The bar joins two laminated motor cores to a machine carriage. It is then potted in resin, with only its screw faces showing.

Datum: first screw axis; y along the row, z up from the cores' backs.

- M4 carriage screws at y = 0, 20, 40, 65, 85 and 105. The carriage face is at z = 6.5, after 0.2 mm has been ground off pads and resin together, and the screws enter 5 to 6 mm.
- The cores are 8 mm wide. Their dovetails at y = 10, 30, 75 and 95 are 1.95 mm high, 10.6 mm wide at the neck and 12.8 mm at the head, with 60 degree flanks. They slide in sideways with 0.05 mm of glue.
- Wires run along both sides, from 4 mm off centre.
- Earth tags, 4 mm wide, are welded on top at y = 52.5 and 95, below the carriage face.
- It must share up to 0.073 mWb with yokes of 36 mm² section.
- Loads: 180 N down, 50 N along y.
- 2,000 a year.

Sharing the cores' flux rules out aluminium and austenitic stainless steel. Mild steel bar is sawn to length and milled; a web 7 mm wide and 4 mm high adds 28 mm² to the yoke's 36 and holds the flux at 0.073 / 64 = 1.1 T. Being solid, it will lose something to eddy currents.

Four dovetail slots run straight across, 2 mm deep and 13 mm wide at the root. Above them 2 mm of web remains. Even with 45 N at mid-span, it sees 45 × 13 / 4 / 4.67 mm³ = 31 MPa.

The slots lie between the screws, so each M4 thread has the full 6.5 mm of height. Six pads, 7 mm square, carry the threads up to the carriage face, with 1.5 mm of steel beside each. Between the pads the bar drops 2.5 mm, which gives the tags a place and lets resin cover the rest. The program draws the pads as ground: they must be milled 0.2 mm higher, to 6.7 mm, before potting. The 7 mm width stays 0.5 mm clear of the wires on each side.

CAD program (FreeCAD, mm):

```python
"""Mounting bar. Here y starts 12 mm before the first screw axis; z is up from the cores' backs."""

from math import radians, tan

import FreeCAD as App
import Part
from FreeCAD import Vector

POLE_PITCH = 15
TOOTH_PITCH = POLE_PITCH * 4 / 3  # three teeth span four poles; a thread stands over each tooth
FIRST_TOOTH = 12
CORE_PITCH = 3 * TOOTH_PITCH + POLE_PITCH / 3  # the second core lies 60 electrical degrees on
CORE_YS = [FIRST_TOOTH + TOOTH_PITCH + i * CORE_PITCH for i in range(2)]
TOOTH_YS = [y + i * TOOTH_PITCH for y in CORE_YS for i in (-1, 0, 1)]
THREAD = 4  # ISO metric M4, through the mounting bar; the carriage's screws go in 5 to 6
BAR_W = 7  # of the mounting bar, and of the square pad round each thread
BAR_H, PAD_H = 6.5, 2.5  # resin covers the bar between its pads
BAR_FROM = TOOTH_YS[0] - BAR_W / 2
BAR_TO = TOOTH_YS[-1] + BAR_W / 2
TAIL_W, TAIL_H, TAIL_ANGLE = 13, 2, 60
TAIL_YS = [y + side * TOOTH_PITCH / 2 for y in CORE_YS for side in (-1, 1)]


def dovetail(play=0):
    """Corners of a dovetail that stands on its neck, smaller than its slot by play."""
    height, slope = TAIL_H - play, tan(radians(TAIL_ANGLE))
    neck = TAIL_W / 2 - TAIL_H / slope - play
    head = neck + height / slope
    return [(-neck, 0), (neck, 0), (head, height), (-head, height)]


bar = Part.makeBox(BAR_W, BAR_TO - BAR_FROM, BAR_H - PAD_H, Vector(-BAR_W / 2, BAR_FROM, 0))
pads = [Part.makeBox(BAR_W, BAR_W, BAR_H, Vector(-BAR_W / 2, y - BAR_W / 2, 0)) for y in TOOTH_YS]
bar = bar.multiFuse(pads).removeSplitter()

for y in TAIL_YS:
    corners = [Vector(-BAR_W / 2, y + v, z) for v, z in dovetail()]
    profile = Part.Face(Part.makePolygon(corners + corners[:1]))
    bar = bar.cut(profile.extrude(Vector(BAR_W, 0, 0)))

for y in TOOTH_YS:
    bar = bar.cut(Part.makeCylinder(THREAD / 2, BAR_H + 2, Vector(0, y, -1)))

result = bar.removeSplitter()
Part.show(result)
```
